This part carries an 8 mm live conductor, 11 A at 13.56 MHz, through the earthed roof of a vacuum chamber and keeps air out; 150 are needed a year. From the roof's outer face, on the axis of its 24 mm hole, the roof is 12.5 mm thick and holds an O-ring in a groove 29 to 36.8 mm across; a clamping flange, 15 mm high with a 24.4 mm bore, has a recess 41 mm wide and 6.1 mm deep toward the roof; the conductor's 20 mm head bears 30 mm above, over an O-ring of 8 x 2.5 mm, and its 16 mm washer bears 28 mm below, with springs pulling the two together at about 300 N. Between live and earthed metal at least 12 mm of surface must remain at each end, in oxygen plasma below and cabinet air above.

Insulation, vacuum and oxygen plasma together point to alumina. The bush is fired, and its sealing faces are then ground, because firing shrinks the part too unevenly for an O-ring.

The body is 23.4 mm across, which leaves 0.3 mm all round in the roof, with an 8.4 mm bore. Above the flange 30 - 15 = 15 mm of ceramic stands free, and below the roof 28 - 12.5 = 15.5 mm, both over the 12 mm asked.

A collar 40 mm across covers the roof's O-ring. It is 6 mm high in a recess of 6.1 mm, so the flange seats on the roof and only the rubber loads the ceramic.

The conductor's O-ring lies in a recess 14.4 mm wide and 1.95 mm deep in the top end, a squeeze of 22%. The head bears on the ring of ceramic around it, about 150 mm², with 300 / 150 = 2 MPa. The outer edges are chamfered against chipping.

The model, in build123d:

```python
"""Feed insulator."""

from build123d import *

X, Y, Z = Vector(1, 0, 0), Vector(0, 1, 0), Vector(0, 0, 1)
ADD, CUT = Mode.ADD, Mode.SUBTRACT
STANDING = (Align.CENTER, Align.CENTER, Align.MIN)
CONDUCTOR_RING = (8, 2.5)
GLANDS = {1.5: (2, 1.15), 2: (2.6, 1.55), 2.5: (3.2, 1.95), 3: (3.9, 2.3)}  # face grooves by cord: wide and deep
BUSH_D, BUSH_PLAY, BUSH_BORE, BUSH_LOW, BUSH_HIGH = 24, 0.6, 8.4, -28, 30
COLLAR_D = 40
COLLAR_H = 6


def at(point, way=Z, across=None):
    """A place whose z lies along way, and whose x along across."""
    return Location(Plane(origin=point, x_dir=across or (Y if abs(way.X) > 0.9 else X), z_dir=way))


def rods(d, places, way, length, mode=ADD):
    with Locations(*(at(p, way) for p in places)):
        Cylinder(d / 2, length, align=STANDING, mode=mode)


def holes(d, places, way, depth):
    rods(d, places, way, depth, CUT)


def turned(profile, place=Location(), mode=ADD):
    """A profile (r, z) revolved about the z of place."""
    frame = Plane(place)
    with BuildSketch(Plane(frame.origin, frame.x_dir, -frame.y_dir)) as section:
        Polygon(*profile, align=None)
    revolve(section.sketch, Axis(frame.origin, frame.z_dir), mode=mode)


bore, r, collar, edge = BUSH_BORE / 2, (BUSH_D - BUSH_PLAY) / 2, COLLAR_D / 2, 0.5
wide, deep = GLANDS[CONDUCTOR_RING[1]]
with BuildPart() as bush:
    turned([(bore, BUSH_LOW), (r - 1, BUSH_LOW), (r, BUSH_LOW + 1), (r, 0), (collar - edge, 0), (collar, edge), (collar, COLLAR_H - edge), (collar - edge, COLLAR_H),
            (r, COLLAR_H), (r, BUSH_HIGH - 1), (r - 1, BUSH_HIGH), (bore, BUSH_HIGH)])
    holes(CONDUCTOR_RING[0] + 2 * wide, [(0, 0, BUSH_HIGH)], -Z, deep)

result = bush.part
```
